- Makes the roof and side walls of a shield round two stacked SFP ports; 300,000 a year.
- Datum, mm: x back from the mouth, y from centre, z up from the board.
- Clear inside: 14.0 wide, to z 23.95, 60 long.
- Ground to a 15.6 x 25.3 panel opening centred on z 12.1, ahead of x 7.5.
- Press without solder into plated 1.05 holes at y ±7.125, x 11.0 to 41.6, pitch 7.65.
- A separator's 0.25 decks (z 9.325, 14.875) send 1.5-wide tabs through the walls at x 13.5 and 26.8; 90 N pull.
- Hold up a connector by side channels 1.3 deep: z 19.1–20.6, x 48.8–50.05; z 16.2–17.7, x 48.8–55.05. Modules reach x 47.7.
- Hold two covers by windows outside: bottom, edges z 2.8, x 11.2, 20.6, 35.9; rear, edges x 57.4, z 6.7, 19.3 and roof centre.
- Modules: 1.5 W each; air holes 3 at most.

The panel leaves 0.8 a side for wall and grounding spring. Nickel silver strip 0.25 thick uses little of it. The fingers stand 0.8 out over a gap of 0.55, so the panel presses each in by about 0.25.

A progressive die cuts and folds the whole piece as an inverted U. Open below, its walls can spring apart to let the separator's tabs into their slits. The square ends of those slits take the pull.

The pins are cut in the plane of the walls, with shoulders 1.7 wide that stop on the board. Each is 1.25 across its eye, so a 1.05 hole squeezes it and it grips.

Two tabs a side bend inward into the connector's channels. The front one starts at x = 47.8, just behind the longest module.

Eleven lances rise at 15° toward the edges they hold. A cover rides up the ramp, drops over the end and cannot slide back. The vents are 2.0 across.

CAD program (FreeCAD, mm):

```python
"""Shell."""

import math

import FreeCAD as App
import Part
from FreeCAD import Vector

T, R = 0.25, 0.3  # sheet, inside bend radius
BEND = R + T
FIT = 0.02
SNUG = 0.05
PORT_W, PORT_H = 14.0, 8.95
SEAT = 47.5
CLEAR_X = SEAT + 0.3
SEPARATOR_H = 5.8
L, W, H = 60.0, PORT_W + 2 * T, 2 * (PORT_H + T) + SEPARATOR_H
MID = H / 2
VENT_D, VENT_X, VENT_PITCH, VENT_Y, VENTS = 2.0, 11.5, 8.5, 3.85, 6
COLUMNS, BETWEEN = (VENT_X, 19.3, 27.3, 35.8, 44.2, 53.0), (15.6, 23.2, 32.3, 39.9, 48.8)
WALL_VENTS = {21.7: COLUMNS[:4], 18.0: BETWEEN[:4], 12.3: COLUMNS, 6.6: COLUMNS[1:], 4.0: BETWEEN}
NOTCH_H, NOTCH_DEEP = 2.0, 0.4  # half way up both ends
NICKS, NICK_D = (48.2, 50.7), 0.5
LIP_L = 3.0  # the walls stand on the floor for this length
FINGER, FINGER_W, FINGER_X = (0.3, 22, 0.45, -15, 4.55), 1.0, 1.15  # stands out 0.8 to the panel, whose opening of 15.6 x 25.3 presses it 0.25
SLIT, SLIT_END, FINGER_CUT = 0.5, 7.4, 6.95
FINGER_YS = (-4.15, 0, 4.15)
FINGER_ZS = [MID + side * z for z in (1.65, 5.7, 9.15) for side in (-1, 1)]
KEY, KEY_W, KEY_WINDOW = (0.1, -90, 0.85), 3.0, (3.8, 2.4)  # inward tabs that carry the connector
KEY_FEET = ((48.5, 19.7), (53.5, 16.8))
KEYS = [(max(x - KEY_W / 2, CLEAR_X), x + KEY_W / 2, z) for x, z in KEY_FEET]  # the front one is cut back to clear the module
LANCE_L, LANCE_W, LANCE_RISE = 1.2, 1.4, 15  # catches for both covers: plain ramps
PIN_XS = [11.0 + 7.65 * i for i in range(5)]
PIN, SHOULDER_W = (2.75, 1.25, 0.7, 0.6), 1.7  # length, width, neck, eye: for plated holes of 1.05
FLOOR_L = 46.0
EAR_XS = (11.2, 20.6, 35.9)
CATCH_Z = 2.8  # bearing edge of the bottom cover's windows
RELIEF_D = 0.35
CATCH_X = 57.4
CATCH_ZS = (6.7, 19.3)
TAB_W = 1.5
TAB_XS = (13.5, 26.8)
TAB_SLIT = 0.48  # each tab is folded over its outer edge


def outlined(*curves):
    """A flat face inside a closed run of curves."""
    return Part.Face(Part.Wire([curve.toShape() for curve in curves]))


def strip(runs, width):
    """A formed strip whose middle plane leaves the origin along +x; positive bends turn to +z."""
    x, z, heading = runs[0], 0, 0
    stations = [(0, 0, 0), (x, z, heading)]
    for angle, length in zip(runs[1::2], runs[2::2]):
        turn = math.copysign(R + T / 2, angle)
        cx, cz = x - turn * math.sin(heading), z + turn * math.cos(heading)
        for _ in range(2):  # middle and end of the bend
            heading += math.radians(angle / 2)
            x, z = cx + turn * math.sin(heading), cz - turn * math.cos(heading)
            stations.append((x, z, heading))
        x, z = x + length * math.cos(heading), z + length * math.sin(heading)
        stations.append((x, z, heading))

    upper, lower = [
        [Vector(x - s * math.sin(a), -width / 2, z + s * math.cos(a)) for x, z, a in stations]
        for s in (T / 2, -T / 2)
    ]
    lower.reverse()
    profile = []
    for edge, following in ((upper, lower[0]), (lower, upper[0])):
        profile.append(Part.LineSegment(edge[0], edge[1]))
        for i in range(1, len(edge) - 1, 3):
            profile.append(Part.Arc(edge[i], edge[i + 1], edge[i + 2]))
            profile.append(Part.LineSegment(edge[i + 2], edge[i + 3]))
        profile.append(Part.LineSegment(edge[-1], following))
    return outlined(*profile).extrude(Vector(0, width, 0))


def fold(length, origin):
    """A right-angle bend along +x, round the x axis from +z to -y."""
    c = math.sqrt(0.5)
    outer = [origin + Vector(0, y, z) for y, z in ((-BEND, 0), (-BEND * c, BEND * c), (0, BEND))]
    inner = [origin + Vector(0, y, z) for y, z in ((0, R), (-R * c, R * c), (-R, 0))]
    return outlined(
        Part.Arc(*outer),
        Part.LineSegment(outer[2], inner[0]),
        Part.Arc(*inner),
        Part.LineSegment(inner[2], outer[0]),
    ).extrude(Vector(length, 0, 0))


def placed(shape, place):
    shape = shape.copy()
    shape.Placement = place
    return shape


def panel(face, *formed):
    """A flat face of sheet about z = 0, with strips at their places."""
    return face.fuse([placed(shape, place) for shape, places in formed for place in places])


def needle_eye(length, width, neck, eye):
    """A press-fit pin that hangs from y = 0."""
    def point(x, y):
        return Vector(x, y, -T / 2)

    right = [point(neck / 2, -0.12 * length), point(width / 2, -0.48 * length), point(neck / 2, -0.84 * length)]
    left = [point(-neck / 2, -0.84 * length), point(-width / 2, -0.48 * length), point(-neck / 2, -0.12 * length)]
    top = [point(-neck / 2, 0), point(neck / 2, 0)]
    tip = [point(neck / 6, -length), point(-neck / 6, -length)]
    pin = outlined(
        Part.LineSegment(top[0], top[1]),
        Part.LineSegment(top[1], right[0]),
        Part.Arc(*right),
        Part.LineSegment(right[2], tip[0]),
        Part.LineSegment(tip[0], tip[1]),
        Part.LineSegment(tip[1], left[0]),
        Part.Arc(*left),
        Part.LineSegment(left[2], top[0]),
    ).extrude(Vector(0, 0, T))
    ellipse = Part.Ellipse(
        point(0, -0.18 * length), point(eye / 2, -0.48 * length), point(0, -0.48 * length)
    )
    return pin.cut(outlined(ellipse).extrude(Vector(0, 0, T)))


def hole(x, y, diameter):
    """A round cutter through the sheet."""
    return Part.makeCylinder(diameter / 2, 2 * T, Vector(x, y, -T))


def window(x, y, length, width):
    """A rectangular cutter through the sheet, centred on x, y."""
    return Part.makeBox(length, width, 2 * T, Vector(x - length / 2, y - width / 2, -T))


def rounded(box):
    """A cutter with its upright edges rounded."""
    return box.makeFillet(T / 2, [edge for edge in box.Edges if edge.BoundBox.ZLength > T])


def slot(start, end, y, width):
    """A cutter along x with round ends about start and end."""
    r = width / 2
    a, b = Vector(start, y - r, -T), Vector(end, y - r, -T)
    c, d = Vector(end, y + r, -T), Vector(start, y + r, -T)
    return outlined(
        Part.LineSegment(a, b),
        Part.Arc(b, Vector(end + r, y, -T), c),
        Part.LineSegment(c, d),
        Part.Arc(d, Vector(start - r, y, -T), a),
    ).extrude(Vector(0, 0, 2 * T))


def finger_openings(face, ys):
    slits = [slot(FINGER_X, SLIT_END, y + side * (FINGER_W + SLIT) / 2, SLIT) for y in ys for side in (-1, 1)]
    cuts = [window((FINGER_X + FINGER_CUT) / 2, y, FINGER_CUT - FINGER_X, FINGER_W) for y in ys]
    return face.cut(slits).cut(cuts)


def at(x, y, angle=0):
    return App.Placement(Vector(x, y, 0), App.Rotation(Vector(0, 0, 1), angle))


FLAT_FINGERS = [at(FINGER_X, y) for y in FINGER_YS]
WALL_FINGERS = [at(FINGER_X, z) for z in FINGER_ZS]
WALL_KEYS = [(at((start + end) / 2, z, 90), end - start) for start, end, z in KEYS]
ROOF_LANCES = [at(CATCH_X + LANCE_L, 0, 180)]
WALL_LANCES = [at(CATCH_X + LANCE_L, z, 180) for z in CATCH_ZS]
WALL_LANCES += [at(x, CATCH_Z - LANCE_L, 90) for x in EAR_XS]


def roof_face():
    vents = [(VENT_X + i * VENT_PITCH, 0) for i in range(VENTS)]
    vents += [(VENT_X + (i + 0.5) * VENT_PITCH, side * VENT_Y) for i in range(VENTS - 1) for side in (-1, 1)]
    face = Part.makeBox(L, W - 2 * BEND, T, Vector(0, BEND - W / 2, -T / 2))
    face = face.cut([hole(x, y, VENT_D) for x, y in vents])
    return finger_openings(face, FINGER_YS)


def wall_face():
    notches = [rounded(window(x, MID, 2 * NOTCH_DEEP, NOTCH_H)) for x in (0, L)]
    key_windows = [rounded(window(x, z + KEY_WINDOW[1] / 2, *KEY_WINDOW)) for x, z in KEY_FEET]
    tab_z = SEPARATOR_H / 2 - T - FIT
    tabs = [(x, side) for x in TAB_XS for side in (-1, 1)]
    slits = [(x, MID + side * (tab_z + TAB_SLIT / 2)) for x, side in tabs]
    reliefs = [
        (x + end * (TAB_W + SNUG) / 2, MID + side * (tab_z + TAB_SLIT - RELIEF_D / 4))
        for x, side in tabs
        for end in (-1, 1)
    ]
    outline = [(0, T), (LIP_L, T), (LIP_L, BEND), (FLOOR_L + T, BEND), (FLOOR_L + T, T), (L, T),
               (L, H - BEND), (0, H - BEND), (0, T)]
    face = Part.Face(Part.makePolygon([Vector(x, y, -T / 2) for x, y in outline])).extrude(Vector(0, 0, T))
    face = face.fuse([Part.makeBox(SHOULDER_W, BEND, T, Vector(x - SHOULDER_W / 2, 0, -T / 2)) for x in PIN_XS])
    face = face.cut(notches)
    face = face.cut([hole(x, T, NICK_D) for x in NICKS])
    face = face.cut([hole(x, z, VENT_D) for z, xs in WALL_VENTS.items() for x in xs])
    face = finger_openings(face, FINGER_ZS).cut(key_windows)
    face = face.cut([window(x, z, TAB_W + SNUG, TAB_SLIT) for x, z in slits])  # the tabs' edges bear on its square ends
    return face.cut([hole(x, z, RELIEF_D) for x, z in reliefs])


def lanced(face, places):
    opening = window(LANCE_L / 2, 0, LANCE_L, LANCE_W + 2 * FIT)
    return face.cut([placed(opening, place) for place in places])


finger, lance = strip(FINGER, FINGER_W), strip((FIT, LANCE_RISE, LANCE_L - 0.15), LANCE_W)
wall = panel(lanced(wall_face(), WALL_LANCES), (needle_eye(*PIN), [at(x, 0) for x in PIN_XS]),
             (finger, WALL_FINGERS), (lance, WALL_LANCES),
             *[(strip(KEY, width), [root]) for root, width in WALL_KEYS])
roof = panel(lanced(roof_face(), ROOF_LANCES), (finger, FLAT_FINGERS), (lance, ROOF_LANCES))

side = (
    wall.rotated(Vector(0, 0, 0), Vector(1, 0, 0), 90)
    .translated(Vector(0, -(W - T) / 2, 0))
    .fuse(fold(L, Vector(0, BEND - W / 2, H - BEND)))
)
result = (
    roof.translated(Vector(0, 0, H - T / 2))
    .fuse(side)
    .fuse(side.mirror(Vector(0, 0, 0), Vector(0, 1, 0)))  # far wall
    .removeSplitter()
)
Part.show(result)
```
